An autoclave's working pressure is set by a spring-loaded plunger under a screw cap. This body carries both on the lid. Heights are from the top of the lid's bonded seal.

- **Lid:** 3 mm thick, hole 13.5 mm; seal 20 mm across and 1.5 mm thick; G1/4 nut inside, 6 mm high.
- **Plunger:** 7.8 mm guide from 14.7 to 34.5 mm, 90° cone below. It must close a 5 mm opening at 4.5 mm; 2.8 to 5.3 N then gives 1.4 to 2.7 bar.
- **Cap:** M14 × 2 internal thread from 29 to 43 mm; 24.8 mm hollow from its rim at 15.5 mm to 23.2 mm. It screws down 1.8 mm in 320°. An O-ring, 22 × 1.5 mm, brakes it at 18.75 mm. Its stop screw, at 25.2 mm, needs a 3 × 10 mm pin to meet at 8.8 mm radius.

Steam at 140 °C must leave below the cap. The body sees 4.1 bar at worst. 2,000 a year.

Set pressure depends on the seat's diameter and on the plunger meeting it squarely. The 5 mm seat and the 8 mm guide bore are therefore cut in one chucking, in 316L bar, which resists steam. The seat is a sharp edge: 5.3 N / 19.6 mm² = 2.7 bar.

Two 3 mm cross holes, centred 3 mm above the seat, let steam out. They end 4.7 mm below the cap's rim even when the cap is right down.

A 26 mm flange covers the whole bonded seal. Above it, a hexagon 14 mm across flats takes the spanner while the body is held against the nut inside.

The 24.3 mm collar carries the brake ring in a 22 mm groove, so the cap squeezes the ring by 0.1 mm: friction without much drag. A 3 mm hole through the collar holds the stop pin, 5.5 mm of which stands up into the stop screw's path.

The M14 × 2 thread begins above a 3 mm relief. The body is passivated.

The model, in OpenSCAD:

```openscad
// Control valve body.

$fn = 96;
eps = 0.01;

POINT = tan(31);  // a drill's point: height over radius
G14 = 13.16;
G14_RELIEF = 11.3;
STUD_L = 11.5;
RELIEF_L = 2.2;
STUD = [[G14_RELIEF, -STUD_L], [G14, 0.9 - STUD_L], [G14, -RELIEF_L], [G14_RELIEF, -RELIEF_L], [G14_RELIEF, 0]];
SEAT_D = 5;
SEAT_Z = 4.5;
GUIDE_D = 8;
OUTLET_D = 3;
OUTLET_Z = 7.5;
CAP_THREAD = [29, 40];
CAP_RING = 18.75;
CAP_COLLAR = 21;
STOP_R = 8.8;
STOP_Z = 16.5;
STOP_SCREW_Z = 25.2;
STOP_PIN_D = 3;
NECK_AF = 14;
NECK_CORE_D = 12;  // round core inside the hexagon
NECK_Z = [4.5, 14.5];
CONTROL = concat(STUD, [
    [26, 0], [26, 3], [24.3, NECK_Z[0]],
    [NECK_CORE_D, NECK_Z[0]], [NECK_CORE_D, NECK_Z[1]], [NECK_AF, NECK_Z[1]], [NECK_AF, STOP_Z],
    [24.3, STOP_Z], [24.3, CAP_RING - 1], [22, CAP_RING - 1], [22, CAP_RING + 1], [24.3, CAP_RING + 1],
    [24.3, CAP_COLLAR], [14, CAP_COLLAR], [14, 26], [11.4, 26], [11.4, CAP_THREAD[0]],
    [14, CAP_THREAD[0]], [14, CAP_THREAD[1] - 1.3], [11.4, CAP_THREAD[1]]
]);

// Turns a list of [diameter, z] about the z axis.
module revolved(profile) {
    rotate_extrude()
        polygon(concat(
            [[0, profile[0][1]]],
            [for (p = profile) [p[0] / 2, p[1]]],
            [[0, profile[len(profile) - 1][1]]]
        ));
}

module hexagon(af, z0, z1) {
    translate([0, 0, z0])
        cylinder(d = af / cos(30), h = z1 - z0, $fn = 6);
}

difference() {
    union() {
        revolved(CONTROL);
        hexagon(NECK_AF, NECK_Z[0] - eps, NECK_Z[1]);
    }

    // Seat and guide bore
    revolved([
        [SEAT_D, -STUD_L - eps],
        [SEAT_D, SEAT_Z],
        [GUIDE_D, SEAT_Z + (GUIDE_D - SEAT_D) / 2 * POINT],
        [GUIDE_D, CAP_THREAD[1] + eps]
    ]);

    // Outlet across the neck
    translate([0, 0, OUTLET_Z])
        rotate([90, 0, 0])
            cylinder(d = OUTLET_D, h = 18, center = true);

    // Stop pin hole
    translate([0, STOP_R, STOP_Z - eps])
        cylinder(d = STOP_PIN_D, h = STOP_SCREW_Z - STOP_Z + eps);
}
```
